A bench microscope's hollow base needs a closure that carries its electrical fittings. Datum: x = 0 mid-plane, y = 0 lamp axis (rear positive), z = 0 bench.

- Base rim: flat at z = 16; outline x ±70, y -59 to 121, with a nose x ±30 out to y -70.
- Base bosses with M3 threads at x ±56, y -42 and 104. Rubber feet, 6 mm high, go under the same screws; 20 N on each.
- Close the base's rear opening: x ±48, z 16 to 37.5.
- Carry there a snap-in switch (cut-out 19.2 x 13), a power socket (8 mm thread and nut) and a 10 mm hole plug for panels of 0.8 to 3.2 mm.
- A circuit board's screws hang down to z = 12 within x 14 to 64, y 33 to 91.
- Liquid falls through base slots within x ±12, y 28 to 50, and must run out.
- 20,000 a year.

Floor and rear panel are one ABS moulding, so the switch and socket need no separate panel. Walls and floor are 2 mm, which suits the plug. The outline stays 2 mm inside the base's, and the sides have 3° of draft.

The feet set the underside at z = 6. The floor's upper face is then at z = 8, 4 mm below the board's screws.

Four bosses, 7.5 mm wide at the top, rise to z = 16 and meet the base's own. Each foot's 20 N passes straight through about 34 mm², at 0.6 MPa, and the floor isn't bent.

The panel is 94 mm wide and ends at z = 37, which leaves a gap at the sides and top of the base's opening. Its three holes lie across the pull, so the mould has one slide at the rear.

Four slots of 3.2 x 22 mm lie directly under the base's slots. Liquid drops through them, and air can enter.

CAD program (build123d, mm):

```python
"""Tray."""

from math import radians, tan
from build123d import *

X = Vector(1, 0, 0)
Y = Vector(0, 1, 0)
CUT = Mode.SUBTRACT
SHELL = 2
BASE_W, BASE_FRONT, BASE_REAR, BASE_R = 70, -59, 121, 10  # half width
SPINE_W, SPINE_FRONT = 30, -70
TRAY_Z = 6
BASE_Z = 16
FEET = [(x, y) for x in (-56, 56) for y in (-42, 104)]
PANEL_W, PANEL_Y, PANEL_TOP = 47, 119, 37
SWITCH_X, JACK_X, BLANK_X, SOCKET_Z = 33, 5, -22, 27
VENTS = [(x - 1.6, x + 1.6, 28, 50) for x in (-10.5, -3.5, 3.5, 10.5)]
SWITCH, JACK, BLANK = (Plane((x, PANEL_Y, SOCKET_Z), X, Y).location for x in (SWITCH_X, JACK_X, BLANK_X))


def outline(points):
    """A face within corners (u, v) or rounded corners (u, v, radius)."""
    with BuildSketch() as sketch:
        turning = sum(a[0] * b[1] - a[1] * b[0] for a, b in zip(points, points[1:] + points[:1]))
        Polygon(*[p[:2] for p in (points if turning > 0 else points[::-1])], align=None)
        for u, v, r in (p for p in points if len(p) == 3 and p[2]):
            fillet(sketch.vertices().sort_by_distance((u, v, 0))[0], r)
    return sketch.face()


def prism(points, start, end, plane=Plane.XY, draft=0):
    """An outline extruded from start to end; it narrows by draft."""
    with BuildPart() as part:
        with BuildSketch():
            add(outline(points))
        extrude(amount=abs(end - start), taper=draft)
    return (part.part if end > start else part.part.mirror(Plane.XY)).moved(plane.offset(start).location)


def block(u0, u1, v0, v1, start, end, r=0, draft=0, plane=Plane.XY):
    if draft < 0:  # it widens
        g = -abs(end - start) * tan(radians(draft))
        return block(u0 - g, u1 + g, v0 - g, v1 + g, end, start, r and r + g, -draft, plane)
    return prism([(u0, v0, r), (u1, v0, r), (u1, v1, r), (u0, v1, r)], start, end, plane, draft)


def revolved(points):
    with BuildPart() as part:
        with BuildSketch(Plane.XZ):
            add(outline(points))
        revolve(axis=Axis.Z)
    return part.part


def rod(d, start, end, at=(0, 0), draft=0):
    """A cylinder along z, or a cone that narrows from start by draft."""
    return revolved([(0, start), (d / 2, start), (d / 2 - abs(end - start) * tan(radians(draft)), end), (0, end)]).moved(Pos(*at))


def plan(inset, end, draft):
    """The base's outline from its rim to the height end: the wide body and the spine."""
    return [block(inset - w, w - inset, front + inset, BASE_REAR - inset, BASE_Z, end, max(r - inset, 1.5), draft)
            for w, front, r in ((BASE_W, BASE_FRONT, BASE_R), (SPINE_W, SPINE_FRONT, 6))]


def panel_openings():
    return [block(-9.6, 9.6, -6.5, 6.5, 1, -3).moved(SWITCH), rod(8.2, 1, -3).moved(JACK), rod(10, 1, -3).moved(BLANK)]


with BuildPart() as part:
    add(plan(BASE_REAR - PANEL_Y, TRAY_Z, 3))
    fillet(part.edges().group_by(Axis.Z)[0], 1.5)
    add(plan(BASE_REAR - PANEL_Y + SHELL, TRAY_Z + SHELL, 3), mode=CUT)
    add([rod(7.5, BASE_Z, TRAY_Z + 1, at, -1) for at in FEET])
    add([rod(3.4, TRAY_Z, BASE_Z, at, -0.6) for at in FEET], mode=CUT)
    add(block(-PANEL_W, PANEL_W, PANEL_Y - SHELL, PANEL_Y + 2, BASE_Z, PANEL_TOP, draft=0.6))
    split(bisect_by=Plane.ZX.offset(PANEL_Y), keep=Keep.BOTTOM)
    add(panel_openings(), mode=CUT)
    add([block(*vent, TRAY_Z + SHELL, TRAY_Z, 1.2, 4) for vent in VENTS], mode=CUT)  # air comes in, and what is spilt through the vents runs out

result = part.part
```
